This housing joins a robot arm's fixed base to its upper arm. A vertical and a horizontal axis cross in it; measure everything from that crossing, in mm.

- Each axis has a reducer: seat 120 out, pilot 140, flange 181, twelve M8 on a 166 circle.
- Each has an 80 square motor, 146 long, face 56 out and shaft outward; pilot 70, four M6 on 90. They stand 70 (vertical) and 65 (horizontal) off their axes, on opposite sides.
- Each reducer's input gear runs in grease, in a 65 bearing 75 to 82 out. A 40 cable tube needs a 55 seal at 67.
- A cable bracket stands beside each tube, 56 out, on two M4 28 apart and 31 off the axis: behind the vertical one, above the horizontal one.
- A lid closes the rear on four M4. A screw closes an M6 test port in the wall.
- The base's top lies 130.5 below and the upper arm's face 141 in front.
- A stop dog, 6 wide at 94 radius, brings 13.5 kN on each axis; the lower one slides 50 degrees each way.
- Motors must come out with the arm standing. Spray outside. 200 a year.

Two drives, their grease and the wires have to share one closed shell, so I cast it in A356 round a sand core. At 200 a year a pattern costs less than cutting the shell from a billet.

The wall is 5.5 mm. Inside, a collar round each axis carries the bearing and tube seal and closes off the grease chamber. The motor's pedestal, nipple and vent plug stand on its dry side.

The rear opening leans 38° from vertical, so the upright motor can be reached from above and both motors pass out through it. Its rim is 8.5 mm wide, for a gasket.

The dog's pockets lie in the solid rims beside the reducers. The lower one is the shallower, 22 mm with 0.5 mm of play: 13.5 kN over 21.5 × 5.9 mm is about 106 MPa on average. It is also long enough for its dog to slide 50° each way. A groove in the neck holds a V-ring against the base.

The part in build123d (millimetres):

```python
"""Shoulder."""

import math
from collections import namedtuple
from functools import cache
from types import SimpleNamespace as Sizes
from build123d import *

Holes = namedtuple("Holes", "on points d start end kind", defaults=["drill"])
Bore = namedtuple("Bore", "on start steps at", defaults=[(0, 0)])
Track = namedtuple("Track", "on r width angles start end")
Mark = namedtuple("Mark", "on depth")


def circle_of(count, diameter, first=0):
    turns = [math.radians(first + 360 * k / count) for k in range(count)]
    return [(diameter / 2 * math.cos(t), diameter / 2 * math.sin(t)) for t in turns]


def corners_of(width, height, x=0, y=0):
    return [(x + i * width / 2, y + j * height / 2) for i, j in ((1, 1), (-1, 1), (-1, -1), (1, -1))]


SHOULDER_HEIGHT = 390
STOCK = 2.5  # machining stock on castings
LEAD = 0.5  # lead-in chamfer
END_PLAY = 0.5
PITCH = {3: 0.5, 4: 0.7, 5: 0.8, 6: 1, 8: 1.25, 10: 1}  # M10 is the plugs' fine thread
MOTOR_80 = Sizes(name="Motor 80", frame=80, flange=7, lengths=(82, 124, 146), pilot=70, pcd=90, screw=6, screw_length=16, shaft=19, shaft_length=35,
                 key=6, key_top=12, sockets=(69, 135), socket=(12, 22, 22), plugs=((13.8, 9.6, 9), (12.9, 6.9, 6)))
MOTOR_60 = Sizes(name="Motor 60", frame=60, flange=7, lengths=(52, 92, 130), pilot=50, pcd=70, screw=5, screw_length=16, shaft=14, shaft_length=30,
                 key=5, key_top=9, sockets=(63, 119), socket=(12, 20, 20), plugs=((13.8, 9.6, 9), (12.9, 6.9, 6)))
PILOT_HEIGHT, MOTOR_THREAD = 2.5, 11
LARGE_DOG = Sizes(foot_r=94, foot=6, foot_angle=14, foot_depth=32, sill=0, r=92.5, track=16, depth=16, bay_r=93, bay=18, anvil=7.5,
                  tube_d=12, tube_wall=1.5, tube_length=40, tube_level=7.5, mouth_r=93)
SMALL_DOG = Sizes(foot_r=75.5, foot=4, foot_angle=11, foot_depth=22, sill=2.5, r=72.5, track=8, depth=14, bay_r=75, bay=14, anvil=3.5,
                  tube_d=8, tube_wall=1.2, tube_length=33, tube_level=8, mouth_r=73)
DOG_ANGLES = {1: 90, 2: -90, 3: -90}
DOG_PLAY = 0.5
DOG_BOSS = 24
DOG_SLIDE = 50  # the dog of axis 1 slides so many degrees each way in the shoulder, which gives that axis its whole turn
LARGE = Sizes(name="Large", motor=MOTOR_80, ratio=36.57, pad=56, collar=67, collar_d=156, ring=98, ring_d=202, well_d=52, ports=55, outlet_r=66, dog=LARGE_DOG,
              tube_d=40, tube_bore=35, tube_nose=36.8, tube_seal_d=55, tube_ring=39, bearing=(50, 65), gear_bore=46, gear_width=11, gear_pcd=76, hub_d=84, bore=43,
              back=108, seat=120, flange=140, nose=156, out=160, pilot_d=140, pilot_floor=107, flange_d=181, case_d=140, out_d=120,
              screw=8, screws=12, case_pcd=166, first_screw=0, case_screw=25, case_thread=15.5, out_pcd=96, seal=(160, 12), way_d=48)
SMALL = Sizes(name="Small", motor=MOTOR_60, ratio=27, pad=46, collar=51, collar_d=152, ring=84, ring_d=160, well_d=39, ports=50, outlet_r=55, dog=SMALL_DOG,
              tube_d=34, tube_bore=30, tube_nose=31.6, tube_seal_d=48, tube_ring=32, bearing=(40, 52), gear_bore=37, gear_width=9, gear_pcd=62, hub_d=70, bore=36,
              back=80, seat=92, flange=110, nose=123, out=128, pilot_d=110, pilot_floor=77, flange_d=146, case_d=115, out_d=100,
              screw=6, screws=8, case_pcd=132, first_screw=22.5, case_screw=20, case_thread=12.5, out_pcd=57, seal=(130, 10), way_d=44)
SEAL_SHOULDER = 3  # behind a tube seal, as wide as it is thick
THIN_WIDTH = 7  # thin bearings and tube seals
CHAMBER_D = 136
MODULE = 1
PORT_X, PORT_BOSS_D, PORT_RISE = 15, 22, 1  # grease nipple, and the plug that vents the gear chamber at its first filling
OUTLET = Sizes(d=6, level=3, thread=9, screw=6, sunk=1, rib_d=16)  # in the link, beyond the reducer; open while greasing, so that new grease drives the old out
V_RING = Sizes(d=200, height=6.5, fitted=8, groove=7.5)  # type VL, in the shoulder's neck; its lip keeps water out of the base's recess
MARK = Sizes(width=2, run=6, depth=1, edge=4)  # two zero marks meet across each joint in the upright, stretched pose
DOWN = Plane((0, 0, 0), x_dir=(-1, 0, 0), z_dir=(0, 0, -1))  # a housing's axis through its neck
FRONT = Plane((0, 0, 0), x_dir=(1, 0, 0), z_dir=(0, -1, 0))  # and towards the upper arm
AXIS_1 = Sizes(number=1, unit=LARGE, on=DOWN, teeth=(31, 109))
AXIS_2 = Sizes(number=2, unit=LARGE, on=FRONT, teeth=(31, 99))
AXIS_3 = Sizes(number=3, unit=SMALL, on=FRONT, teeth=(25, 93))
AXIS_4 = Sizes(number=4, unit=SMALL, on=DOWN, teeth=(30, 88))
MARK_ANGLES = {1: 180, 2: -25, 3: 205, 4: 180}  # on the housings
HOUSINGS = {
    "shoulder": Sizes(unit=LARGE, axes=(AXIS_1, AXIS_2), face_r=105,
                      corners=[(125, 94, 110), (-134, 116, 42), (-132, -98, 52), (131, -98, 42)], crowns=[(-27, 129.5), (-147, 12), (0, -122), (139.5, -14)],
                      front=[(0, 0), (-65, 0.06), (-88, 0.02), (-140, 1)], rear=[(0, 1), (100, 0.98), (126, 0.93), (130, 0.45)],
                      neck=[(110, 130), (111.3, 116), (117, 96)], rim=(116, -100), slope=38,
                      lid_screws=[(-89, 248), (104, 269), (98, 20), (-106, 25)], vents=[((-107, -125.1, 52), (-0.7, -0.68, 0.22))], vent_thread=11),
    "elbow": Sizes(unit=SMALL, axes=(AXIS_4, AXIS_3), face_r=80,
                   corners=[(101, 90, 62), (-101, 90, 62), (-116, -82, 52), (116, -82, 52)], crowns=[(0, 113.5), (-120.5, -20), (0, -107), (120.5, -20)],
                   front=[(0, 0), (-55, 0.04), (-72, 0), (-110, 1)], rear=[(0, 1), (84, 0.978), (109, 0.91), (112, 0.4)],
                   neck=[(79, 110), (81, 101), (90, 86)], rim=(99, -86), slope=39,
                   lid_screws=[(85, 219), (-85, 219), (-94, 32), (94, 32)], vents=[((side * 86, -103.9, 0), (side * 0.71, -0.7, 0)) for side in (1, -1)], vent_thread=7),
}
HOUSING_WALL = 5.5
HOUSING_BLEND = 15
RIM_WIDTH, RIM_HEIGHT, RIM_THREAD = 8.5, 5, 11  # both walls thicken inward where they meet the gasket
LID_BOSS_D = 17
BASE_TOP = 259.5
BRACKET_THREAD = 6.5
BRACKET = Sizes(height=24, lean=0, root=12, foot=(40, 12), foot_y=31, screws=[(14, 31), (-14, 31)])


def motor_offset(axis):
    return MODULE * sum(axis.teeth) / 2


def bearing_start(unit):
    return unit.collar + THIN_WIDTH + 1


def gear_start(unit):
    return bearing_start(unit) + THIN_WIDTH + 1


def case_points(unit):
    return circle_of(unit.screws, unit.case_pcd, unit.first_screw)


def motor_points(motor, x=0):
    return [(x + u, v) for u, v in circle_of(4, motor.pcd, 45)]


def port_points(axis):
    """Nipple and plug."""
    return [(side * PORT_X * axis.on.x_dir.X, axis.unit.ports) for side in (-1, 1)]


def rim_plane(name):
    h = HOUSINGS[name]
    return Plane((0, *h.rim), x_dir=(-1, 0, 0), z_dir=(0, math.cos(math.radians(h.slope)), math.sin(math.radians(h.slope))))


def lid_points(name):
    return HOUSINGS[name].lid_screws


def vent_planes(name):
    return [Plane(origin, z_dir=outward) for origin, outward in HOUSINGS[name].vents]


def reducer_side(axis, mouth):
    """What a housing has for a reducer, its centre gear's bearing and its tube's seal."""
    u = axis.unit
    steps = [(u.flange_d + 2, u.seat), (u.pilot_d, u.pilot_floor), (u.bearing[1], bearing_start(u) - END_PLAY, bearing_start(u) + THIN_WIDTH), (u.tube_seal_d, u.collar),
             (u.tube_seal_d - 2 * SEAL_SHOULDER, u.pad - STOCK - 1)]
    return [Bore(axis.on, mouth, steps), Holes(axis.on, case_points(u), u.screw, u.seat, u.seat - u.case_thread, "tap")]


def motor_side(axis):
    """What a housing has for a motor, a cable bracket and the grease ports."""
    u, m, x = axis.unit, axis.unit.motor, motor_offset(axis)
    nipple, plug = port_points(axis)
    return [Bore(axis.on, u.pad, [(m.pilot, u.pad + PILOT_HEIGHT + 1)], (x, 0)),
            Holes(axis.on, motor_points(m, x), m.screw, u.pad, u.pad + MOTOR_THREAD, "tap"),
            Holes(axis.on, BRACKET.screws, 4, u.pad, u.pad + BRACKET_THREAD, "tap"),
            Holes(axis.on, [nipple], 6, u.collar - PORT_RISE, u.collar + THIN_WIDTH + 1, "tap through"),
            Holes(axis.on, [plug], 10, u.collar - PORT_RISE, u.collar + THIN_WIDTH + 1, "tap through")]


def rim_holes(name):
    return Holes(rim_plane(name), lid_points(name), 4, 0, -RIM_THREAD, "tap")


def vent_holes(name):
    return [Holes(on, [(0, 0)], 6, 3, -HOUSINGS[name].vent_thread, "tap") for on in vent_planes(name)]


def edge_mark(on, face, way, r, angle):
    """A notch in the outer edge of a joint's face, which looks along the plane's axis (1) or against it (-1)."""
    edge = Plane(on.location * Rot(0, 0, angle) * Pos(r, 0, face))
    return Mark(Plane(edge.origin, x_dir=edge.x_dir, z_dir=edge.z_dir * way), MARK.edge)


def housing_marks(name):
    h = HOUSINGS[name]
    return [edge_mark(axis.on, face, 1, r, MARK_ANGLES[axis.number]) for axis, (r, face) in zip(h.axes, (h.neck[0], (h.face_r, h.unit.flange)))]


def dog_pocket(axis, mouth):
    """In a housing's rim, beside the reducer's flange. That of axis 1 is wider, and longer by the dog's slide."""
    dog = axis.unit.dog
    play, slide = (DOG_PLAY, DOG_SLIDE - math.degrees(DOG_PLAY / dog.foot_r)) if axis is AXIS_1 else (0, 0)
    angles = [DOG_ANGLES[axis.number] + side * (dog.foot_angle + slide) for side in (-1, 1)]
    return Track(axis.on, dog.foot_r, dog.foot + 2 * play, angles, mouth, axis.unit.flange - dog.foot_depth)


V_RING_SEAT = SHOULDER_HEIGHT - BASE_TOP - V_RING.fitted
COUNTERSINK_D = 9  # ISO 10642 M4


def outline(points):
    """A polygon; a third number rounds that corner."""
    with BuildSketch() as sketch:
        Polygon(*[p[:2] for p in points], align=None)
        for x, y, radius in (p for p in points if len(p) == 3):
            fillet(sketch.vertices().sort_by_distance((x, y, 0))[0], radius)
    return sketch.face()


def turned(points, on=Plane.XY, at=(0, 0)):
    """The half section (radius, z) revolved."""
    return on * Pos(*at) * Solid.revolve(Plane.XZ * outline(points), 360, Axis.Z)


def rod(d, start, end, on=Plane.XY, at=(0, 0)):
    return on * Pos(*at, min(start, end)) * Solid.make_cylinder(d / 2, abs(end - start))


def slab(width, height, radius, start, end, on=Plane.XY, at=(0, 0)):
    face = outline([(*p, radius) if radius else p for p in corners_of(width, height, *at)])
    return on * Solid.extrude(Pos(0, 0, start) * face, (0, 0, end - start))


def track_outline(t):
    with BuildSketch() as sketch:
        SlotArc(Edge.make_circle(t.r, start_angle=t.angles[0], end_angle=t.angles[1]), t.width)
    return sketch.face()


def track_solid(t):
    return t.on * Solid.extrude(Pos(0, 0, t.start) * track_outline(t), (0, 0, t.end - t.start))


def mark_solid(mark):
    with BuildSketch() as sketch:
        SlotCenterPoint((MARK.run / 2, 0), (0, 0), MARK.width)
    return mark.on * Solid.extrude(Pos(0, 0, -mark.depth) * sketch.face(), (0, 0, mark.depth + 1))


def drilled_depth(holes):
    """A blind thread is drilled three pitches deeper, a blind reamed hole 1.5 mm."""
    return abs(holes.end - holes.start) + {"tap": 3 * PITCH.get(holes.d, 0), "ream blind": 1.5}.get(holes.kind, 0)


def drill_size(holes):
    return holes.d - PITCH[holes.d] if holes.kind.startswith("tap") else holes.d - 0.2 if holes.kind.startswith("ream") else holes.d


def bore_steps(bore):
    """Diameter, mouth and floor of each step; a step's mouth is the floor before it, unless it names its own."""
    floors = [bore.start, *[step[1] for step in bore.steps]]
    return [(step[0], step[2] if len(step) == 3 else before, step[1]) for step, before in zip(bore.steps, floors)]


def cutters(*features):
    """The metal that tracks, marks, bores with their lead-ins, and holes take away."""
    solids = []
    for f in features:
        if isinstance(f, (Track, Mark)):
            solids.append(track_solid(f) if isinstance(f, Track) else mark_solid(f))
            continue
        if isinstance(f, Bore):
            for d, mouth, floor in bore_steps(f):
                lead = math.copysign(LEAD, floor - mouth)
                solids.append(turned([(0, mouth), (d / 2 + LEAD, mouth), (d / 2, mouth + lead), (d / 2, floor), (0, floor)], f.on, f.at))
            continue
        way = math.copysign(1, f.end - f.start)
        section = [(0, f.start), (f.d / 2, f.start), (f.d / 2, f.end)]
        if f.kind == "countersink":
            section[1:2] = [(COUNTERSINK_D / 2, f.start), (f.d / 2, f.start + way * (COUNTERSINK_D - f.d) / 2)]
        if f.kind == "tap mouth":
            section[2:] = [(f.d / 2, f.start + way * OUTLET.thread), (drill_size(f) / 2, f.start + way * OUTLET.thread), (drill_size(f) / 2, f.end)]
        if f.kind in ("tap", "ream blind"):
            section += [(drill_size(f) / 2, f.end), (drill_size(f) / 2, f.start + way * drilled_depth(f))]
        hole = turned([*section, (0, section[-1][1])])
        solids += [f.on * Pos(*p) * hole for p in f.points]
    return solids


def poles_of(arc):
    handle = 4 / 3 * math.tan(arc.length / arc.radius / 4) * arc.radius
    return [arc @ 0, arc @ 0 + (arc % 0) * handle, arc @ 1 - (arc % 1) * handle, arc @ 1]


@cache
def pillow(name, inset=0):
    """The skin of a housing and its lid; with an inset, the inside of their wall."""
    h = HOUSINGS[name]
    with BuildSketch() as widest:
        with BuildLine():
            for k, crown in enumerate(h.crowns):
                ThreePointArc(h.corners[k][:2], crown, h.corners[(k + 1) % 4][:2])
        make_face()
        for x, z, radius in h.corners:
            fillet(widest.vertices().sort_by_distance((x, z, 0))[0], radius)
    arcs = [Edge.make_three_point_arc(*[arc @ t + (arc.arc_center - arc @ t) * inset / arc.radius for t in (0, 0.5, 1)]) for arc in widest.face().outer_wire().order_edges()]
    sense, r = math.copysign(1, (arcs[0] @ 0).cross(arcs[0] % 0).Z), h.face_r - inset
    turns = [sense * 360 * sum(arc.length for arc in arcs[:k]) / sum(arc.length for arc in arcs) for k in range(len(arcs) + 1)]
    first = sum(((arc @ 0).rotate(Axis.Z, -turn) for arc, turn in zip(arcs, turns)), Vector()).normalized() * r
    rounds = [Edge.make_three_point_arc(*[first.rotate(Axis.Z, t) for t in (a, (a + b) / 2, b)]) for a, b in zip(turns, turns[1:])]
    faces = []
    for guide, blend in ((h.front, lambda p, q, share: p + (q - p) * share), (h.rear, lambda p, q, share: p * share)):
        shorter = 1 - inset / abs(guide[-1][0])
        nets = [[[Plane.XZ.offset(-y * shorter).from_local_coords(blend(p, q, share)) for p, q in zip(poles_of(arc), poles_of(circle))] for y, share in guide]
                for arc, circle in zip(arcs, rounds)]
        faces += [*map(Face.make_bezier_surface, nets), Face(Wire([Edge.make_bezier(*net[-1]) for net in nets]))]
    return Solid(Shell(faces)).fix()


def housing_outside(name):
    h = HOUSINGS[name]
    (r, end), top = h.neck[0], h.neck[-1][1]
    with BuildPart() as housing:
        add(pillow(name))
        with BuildSketch(Plane.YZ):
            with BuildLine():
                ThreePointArc(*[(x, -z) for x, z in h.neck])
                Polyline((r, -end), (r, -end - STOCK), (0, -end - STOCK), (0, -top), (h.neck[-1][0], -top))
            make_face()
        revolve(axis=Axis.Z)
        fillet(housing.edges(Select.NEW), HOUSING_BLEND)
    return housing.part


def gear_case(axis, end):
    """The collar round an axis, with the tube seal's shoulder, the motor's pedestal, the pads for the bracket and the grease ports, and the boss behind a fixed dog."""
    u, top = axis.unit, axis.unit.pad - STOCK
    with BuildPart() as case:
        add(turned([(0, u.collar), (u.collar_d / 2, u.collar, 3), (u.collar_d / 2, u.ring - 2), (u.ring_d / 2, u.ring), (u.ring_d / 2, end), (0, end)]))
        add(rod(u.tube_seal_d + 8, u.collar - SEAL_SHOULDER, u.collar + 1))
        add(slab(u.motor.frame, u.motor.frame, 5, top, u.back + 2, at=(motor_offset(axis), 0)))
        add(slab(*BRACKET.foot, 4, top, u.collar + 1, at=(0, BRACKET.foot_y)))
        add([rod(PORT_BOSS_D, u.collar - PORT_RISE - STOCK, u.collar + 1, at=p) for p in port_points(axis)])
        if axis.on is FRONT:
            add(track_solid(Track(Plane.XY, u.ring_d / 2 + DOG_BOSS / 4, DOG_BOSS, [DOG_ANGLES[axis.number] + side * (u.dog.foot_angle + 1) for side in (-1, 1)], u.collar + 10, end)))
    return axis.on * case.part


def gear_chamber(axis):
    """The grease chamber inside a collar, flattened towards the housing's other axis, and the pinion's well."""
    u = axis.unit
    ceiling, hub_r, hub_end, floor = u.collar + THIN_WIDTH, u.bearing[1] / 2 + 5, bearing_start(u) + THIN_WIDTH + STOCK, u.seat - u.case_thread - 8
    throat, pilot, recess, way = u.pilot_d / 2 - STOCK - 2, u.pilot_d / 2 - STOCK, u.flange_d / 2 + 1 - STOCK, u.tube_seal_d / 2 - SEAL_SHOULDER - STOCK
    with BuildPart() as chamber:
        add(turned([(hub_r, ceiling), (CHAMBER_D / 2, ceiling, 4), (CHAMBER_D / 2, floor, 4), (hub_r, floor)]))
        split(bisect_by=Plane.XZ.offset(throat - 8), keep=Keep.BOTTOM)
        add(turned([(0, u.pad - STOCK - 1), (way, u.pad - STOCK - 1), (way, hub_end), (hub_r, hub_end), (hub_r, ceiling + 2), (throat, ceiling + 2, 5), (throat, u.back - 4), (pilot, u.back),
                    (pilot, u.seat + STOCK), (recess, u.seat + STOCK), (recess, u.flange + STOCK + 1), (0, u.flange + STOCK + 1)]))
        add([rod(12, u.pad, u.pad + MOTOR_THREAD + 6.5, at=p) for p in motor_points(u.motor, motor_offset(axis))], mode=Mode.SUBTRACT)  # keep the motor's threads blind
        add(rod(u.well_d, u.pad - STOCK - 1, gear_start(u) + u.gear_width + 2.5, at=(motor_offset(axis), 0)))
    return axis.on * chamber.part


def housing_room(name):
    h, r = HOUSINGS[name], LID_BOSS_D / 2
    bosses = [turned([(0, STOCK + 1), (r, STOCK + 1), (r, -17, 6), (0, -17)], rim_plane(name), p) for p in lid_points(name)]
    with BuildPart() as room:
        add(pillow(name, HOUSING_WALL))
        add(slab(800, 800, 0, -RIM_HEIGHT, STOCK + 0.5, rim_plane(name)) - pillow(name, RIM_WIDTH), mode=Mode.SUBTRACT)
        add([gear_case(h.axes[0], h.neck[0][1] - 2) + gear_case(h.axes[1], h.unit.flange - 3), *bosses], mode=Mode.SUBTRACT)
        add([gear_chamber(axis) for axis in h.axes])
    return room.part


def faced_pads(axis):
    """The stock on the pads round an axis, and on the hub of its bearing."""
    u, hub_end = axis.unit, bearing_start(axis.unit) + THIN_WIDTH
    return [slab(u.motor.frame + 2, u.motor.frame + 2, 0, u.pad - STOCK - 1, u.pad, axis.on, (motor_offset(axis), 0)),
            slab(BRACKET.foot[0] + 2, BRACKET.foot[1] + 2, 0, u.pad - STOCK - 1, u.pad, axis.on, (0, BRACKET.foot_y)),
            *[rod(PORT_BOSS_D + 1, u.collar - PORT_RISE - STOCK - 1, u.collar - PORT_RISE, axis.on, p) for p in port_points(axis)],
            rod(u.bearing[1] + 12, hub_end, hub_end + STOCK + 1, axis.on)]


name = "shoulder"

h = HOUSINGS[name]
down, front = h.axes
with BuildPart() as casting:
    add(housing_outside(name))
    add(slab(800, 800, 0, 0, 200, rim_plane(name)), mode=Mode.SUBTRACT)
    add(housing_room(name), mode=Mode.SUBTRACT)
    add([rod(300, h.neck[0][1], 200, DOWN), *faced_pads(down), *faced_pads(front)], mode=Mode.SUBTRACT)
    add(cutters(*reducer_side(down, h.neck[0][1]), *reducer_side(front, h.unit.flange), *motor_side(down), *motor_side(front), rim_holes(name), *vent_holes(name)), mode=Mode.SUBTRACT)
    add(cutters(dog_pocket(front, h.unit.flange), *housing_marks(name)), mode=Mode.SUBTRACT)
    if down is AXIS_1:
        groove = rod(V_RING.d + 2 * V_RING.groove, V_RING_SEAT, h.neck[0][1], DOWN) - rod(V_RING.d, 0, 200, DOWN)
        add([groove, *cutters(dog_pocket(down, h.neck[0][1]))], mode=Mode.SUBTRACT)

result = casting.part
```
